Design the spine at the bottom of a glazing robot's welded chassis, 120 a year, for outdoor use. Lengths run forward from its rear end, heights up from its underside, which rests on the floor plate. A mast of 90 × 140 mm section, leaning back 15°, stands on top with its axis 78 mm from the rear end and must drain downwards. Two nose plates, 90 mm apart, grip the sides from 500 mm forward. Lift actuator pins end in bosses on both sides at 377 mm, 70 mm up. An M8 bolt from above clamps the batteries at 205 mm. The drive motor begins at 735 mm. With a full load the front axle bends the spine with 5.3 kN m at the actuator pins.

The spine has to join a mast, two side plates and two actuator feet in one straight line, so I use a rectangular hollow section, 90 × 140 × 8 mm in S355, standing on its narrow side. It has the mast's own section, so the sides run flush, and the nose plates lie flat against them. Its section modulus is about 119,000 mm³, and 5.3 kN m gives 45 MPa.

It is sawn square to 615 mm, which carries the whole mast foot and gives the nose plates 115 mm of overlap. The 8 mm wall takes the M8 thread for the battery bolt directly. A 12 mm hole on the mast's axis lets water out of the mast. Both holes are in the top wall and are drilled before welding; the thread is masked for powder coating.

The model, in build123d:

```python
"""Keel, the spine. The part's y runs forward from its rear end; its z runs up from half its height, 70 mm above the underside.
PIVOT, FLOOR_Z, KEEL_FROM, KEEL_TO, KEEL_Z and BATTERY_CLAMP_Y are places on the robot, counted from a point on the ground 295 mm behind the keel's rear end."""

import functools
import math
from build123d import *

MAST_W = 90
MAST_D = 140
MAST_WALL = 8
MAST_LEAN = 15
PIVOT = (160, 1096)  # y and z of the boom's pivot
FLOOR_Z = 156
FLOOR_T = 6
KEEL_FROM, KEEL_TO, KEEL_Z = 295, 910, FLOOR_Z + FLOOR_T + MAST_D / 2
BATTERY_CLAMP_Y = 500
X, Y, Z = Vector(1, 0, 0), Vector(0, 1, 0), Vector(0, 0, 1)
UP = (Align.CENTER, Align.CENTER, Align.MIN)
piece = functools.cache


def contour(corners):
    """A closed wire through corners (u, v) or (u, v, radius)."""
    spots, edges, ends = [Vector(c[0], c[1]) for c in corners], [], []
    for k, corner in enumerate(corners):
        here = spots[k]
        back, on = (spots[k - 1] - here).normalized(), (spots[(k + 1) % len(spots)] - here).normalized()
        radius, half = corner[2] if len(corner) > 2 else 0, math.radians(back.get_angle(on)) / 2
        run = radius / math.tan(half)
        ends.append((here + back * run, here + (back + on).normalized() * (radius / math.sin(half) - radius) if radius else None, here + on * run))
    for (start, middle, end), (following, _, _) in zip(ends, ends[1:] + ends[:1]):
        if middle is not None:
            edges.append(Edge.make_three_point_arc(start, middle, end))
        if (following - end).length > 1e-6:
            edges.append(Edge.make_line(end, following))
    return Wire(edges)


def circle(d, u=0, v=0):
    return Wire.make_circle(d / 2, Plane((u, v, 0)))


def oblong(u0, u1, v0, v1, radius=0):
    return [(u0, v0, radius), (u1, v0, radius), (u1, v1, radius), (u0, v1, radius)]


def sketch(plane, outline, holes=()):
    """A face on a plane. The outline is a diameter or a list of corners; a hole is (d, u, v) or a list of corners."""
    outer = contour(outline) if isinstance(outline, list) else circle(outline)
    inner = [contour(h) if isinstance(h, list) else circle(*h) for h in holes]
    face = Face(outer, inner)
    return plane * (face if face.normal_at().Z > 0 else -face)


def hollow_section(plane, width, height, wall):
    """A cold-formed hollow section; its outer corners are 1.5 walls."""
    return sketch(plane, oblong(-width / 2, width / 2, -height / 2, height / 2, 1.5 * wall), [oblong(wall - width / 2, width / 2 - wall, wall - height / 2, height / 2 - wall, wall / 2)])


def place(at, z=Z, x=None):
    """A place whose z axis points along z."""
    z = Vector(z)
    return Location(Plane(at, x_dir=x if x is not None else (Y if abs(z.X) > 0.9 else X - z * z.X), z_dir=z))


def drill(d, at, along, depth, point=False):
    """A hole in the part being built; a blind one ends in the drill's point."""
    with Locations(place(at, along)):
        Cylinder(d / 2, depth, align=UP, mode=Mode.SUBTRACT)
        if point:
            with Locations((0, 0, depth)):
                Cone(d / 2, 0, 0.3 * d, align=UP, mode=Mode.SUBTRACT)


def tube(width, height, wall, length, plane):
    """A length of hollow section on the part being built."""
    extrude(hollow_section(plane, width, height, wall), amount=length)


TAN_LEAN = math.tan(math.radians(MAST_LEAN))
KEEL_TOP = KEEL_Z + MAST_D / 2


def mast_y(z):
    return PIVOT[0] + (PIVOT[1] - z) * TAN_LEAN


@piece
def make_keel():
    with BuildPart() as keel:
        tube(MAST_W, MAST_D, MAST_WALL, KEEL_TO - KEEL_FROM, Plane.XZ.offset(KEEL_FROM - KEEL_TO))
        drill(8, (0, BATTERY_CLAMP_Y - KEEL_FROM, MAST_D / 2), -Z, MAST_WALL)
        drill(12, (0, mast_y(KEEL_TOP) - KEEL_FROM, MAST_D / 2), -Z, MAST_WALL)  # the mast drains through it
    return keel.part


result = make_keel()
```
